An energy chain brings cables to a moving carriage, and its end bracket hangs just outside the carriage plate. It needs something to carry it along. Datum: the bracket's centre, with x pointing toward the carriage.

The bracket is 80 mm square and has four M6 threads in its top, at x = ±32 and y = ±25. The carriage plate begins at x = 45; its underside is 6 mm above the bracket's top, and you may tap it from below. The chain and its cables pull with less than 50 N in any direction, at up to 1 m/s and with frequent reversals. The bracket must come off without disturbing the carriage. Two per robot, 40 a year, in a dry hall.

The gap between bracket and carriage is 6 mm, so a flat 6 mm plate bridges it with no bend and no spacer. It is 80 mm wide, the same as the bracket, and 150 mm long: 5 mm past the bracket at one end, and 60 mm under the carriage at the other.

The load is small. It bends the arm most when it pulls down, as the arm then hangs from its two screws in the carriage, 88 mm from the bracket's centre. Fifty newtons at 88 mm is 4.4 N m, or about 12 N/mm² in the 62 x 6 section that their holes leave, so the gap sets the thickness.

Four 6.6 mm holes match the bracket. Its screws go in from above, and their heads stay 8 mm clear of the carriage's edge, so a key reaches them with the arm in place. Two 9 mm holes at x = 88, 50 mm apart, take M8 screws up into the carriage and stop the arm from turning. S235 plate is laser-cut, drilled in a jig and painted.

CAD program (FreeCAD, mm):

```python
"""Y arm. x and y run from the bracket's centre; z = 0 is the arm's underside, on the bracket's top."""

import FreeCAD as App
import Part
from FreeCAD import Vector

THIN = 6
CLEAR = {6: 6.6, 8: 9, 10: 11, 12: 13.5, 16: 17.5, 20: 22}  # ISO 273 clearance holes


def four(x, y):
    return [(i * x, j * y) for i in (-1, 1) for j in (-1, 1)]


CARRIER_END = 80
CARRIER_SCREWS = four(25, 32)
Y_ARM = (-45, 105)
Y_ARM_SCREWS = [(88, -25), (88, 25)]
CROSSWISE_SCREWS = [(v, u) for u, v in CARRIER_SCREWS]


def drill(shape, points, diameter, depth):
    """Holes that run up from the underside."""
    return shape.cut([Part.makeCylinder(diameter / 2, depth, Vector(x, y, 0)) for x, y in points])


piece = Part.makeBox(Y_ARM[1] - Y_ARM[0], CARRIER_END, THIN, Vector(Y_ARM[0], -CARRIER_END / 2, 0))
corners = [e for e in piece.Edges if e.BoundBox.ZLength > THIN / 2]
piece = piece.makeFillet(5, corners)
piece = drill(piece, CROSSWISE_SCREWS, CLEAR[6], THIN)
piece = drill(piece, Y_ARM_SCREWS, CLEAR[8], THIN)

result = piece
Part.show(result)
```
